- Outer side plate of the cage that carries a camera's tilt shaft; it also holds the tilt servo.
- Datum: the tilt axis; x backward, y up.
- Bearing holder at the datum: spigot 14.9 mm, two M2.5 screws at y ±10.8.
- Tube clamps: M3 screws at x = 22 and 76, y ±17.5. A spacer to the inner plate: M3 at (−26, 0).
- Sensor standoffs: M3 at (56, 11) and (64, −2).
- Servo output at (64.3, −38.5). Body 40.4 × 20, centred 10.1 forward of it; M3 screws at x = 29.4 and 78.9, y = −33.5 and −43.5. The servo's own holes are 4 mm.
- The servo must move about 0.5 mm each way to tension its belt.
- At stall the belt pulls 126 N, 16 mm out from the plate's inner face.
- 200 a year, dry, light.

One plate carries both shaft bearing and servo, so the belt's pull closes on itself within it. The pull is off the plate's plane, however, and twists the part that hangs below the tube. I estimate up to 150 MPa there at stall, still to be tested. Phenolic laminate could break at that, so I take G10, 2 mm thick, drilled and routed.

The outline tapers to a nose round the front spacer and drops to y = −52.5 round the servo. Below the servo a 3.2 mm rail closes the frame.

The servo's opening is 42 × 21.6 mm, 0.8 mm clear on every side. With 3.4 mm holes here and 4 mm holes in the servo, M3 screws let it slide 0.7 mm each way, enough to tension the belt without a separate slide. A 22 mm hole between the clamps saves mass.

The model, in OpenSCAD:

```openscad
// Tilt drive plate.

$fn = 96;

SIDES = [-1, 1];
PLATE = 2;
M3_CLEAR = 3.4;
M25_CLEAR = 2.7;
ROUTED_R = 1.2;
CLAMP_BOLT = 17.5;
SERVO_L = 40.4;
SERVO_W = 20;
SERVO_MID = -10.1;
SERVO_EARS = 54.5;
SERVO_BOLTS = [for (i = SIDES, j = SIDES) [SERVO_MID + i * 49.5 / 2, j * 5]];
TENSION_PLAY = 1.6;
BELT_PITCH = 3;
BIG_TEETH = 90;
SMALL_TEETH = 20;
SHORT_BELT = 110;
HOLDER_SPIGOT = 15;
HOLDER_BOLT = 10.8;
CAGE_CLAMPS = [22, 76];
CAGE_NOSE = -26;
CAGE_END = CAGE_CLAMPS[1] + 9;
CAGE_HALF = 22;
TILT_SERVO_DROP = 38.5;
POT_POSTS = [[56, 11], [64, -2]];

// A face through corners (x, y), all rounded.
module outline(corners, radius = ROUTED_R) {
    offset(r = -radius) offset(r = 2 * radius) offset(delta = -radius)
        polygon(corners);
}

module drill(points, diameter) {
    for (p = points) translate(p) circle(d = diameter);
}

function clamp_bolts(stations) = [for (x = stations, s = SIDES) [x, s * CLAMP_BOLT]];

module holder_seat(x, y, angle = 0) {
    translate([x, y]) rotate(angle) {
        drill([[0, 0]], HOLDER_SPIGOT);
        drill([for (s = SIDES) [s * HOLDER_BOLT, 0]], M25_CLEAR);
    }
}

function pitch_radius(teeth) = teeth * BELT_PITCH / (2 * PI);

// Length of belt left for the two straight runs, a in degrees.
function straight_runs(r1, r2, length, a) =
    length - r1 * PI * (1 + a / 90) - r2 * PI * (1 - a / 90);

function settle(r1, r2, length, span, steps) =
    steps == 0 ? span :
    let (a = asin((r1 - r2) / span))
    settle(r1, r2, length, straight_runs(r1, r2, length, a) / (2 * cos(a)), steps - 1);

// Distance from a pulley to the servo's, for a belt of so many teeth.
function centres(teeth, belt) =
    settle(pitch_radius(teeth), pitch_radius(SMALL_TEETH), belt * BELT_PITCH, belt * BELT_PITCH / 2, 20);

TILT_SERVO_Y = sqrt(pow(centres(BIG_TEETH, SHORT_BELT), 2) - pow(TILT_SERVO_DROP, 2));

module cage_face(lower_edge) {
    difference() {
        outline(concat(
            [[CAGE_NOSE - 5, -6], [CAGE_NOSE - 5, 6], [-8, CAGE_HALF], [CAGE_END, CAGE_HALF]],
            lower_edge,
            [[-8, -CAGE_HALF]]
        ), 5);
        translate([CAGE_CLAMPS[0] + 17, 0]) circle(11);
    }
}

low = -TILT_SERVO_DROP - SERVO_W / 2 - 4;
front = TILT_SERVO_Y + SERVO_MID - SERVO_EARS / 2 - 3;

linear_extrude(PLATE)
    difference() {
        cage_face([[CAGE_END, low], [front, low], [front - 10, -CAGE_HALF]]);
        translate([TILT_SERVO_Y + SERVO_MID, -TILT_SERVO_DROP])
            offset(r = ROUTED_R) offset(delta = -ROUTED_R)
                square([SERVO_L + TENSION_PLAY, SERVO_W + TENSION_PLAY], center = true);
        holder_seat(0, 0, 90);
        drill(concat(
            clamp_bolts(CAGE_CLAMPS),
            [[CAGE_NOSE, 0]],
            POT_POSTS,
            [for (b = SERVO_BOLTS) b + [TILT_SERVO_Y, -TILT_SERVO_DROP]]
        ), M3_CLEAR);
    }
```
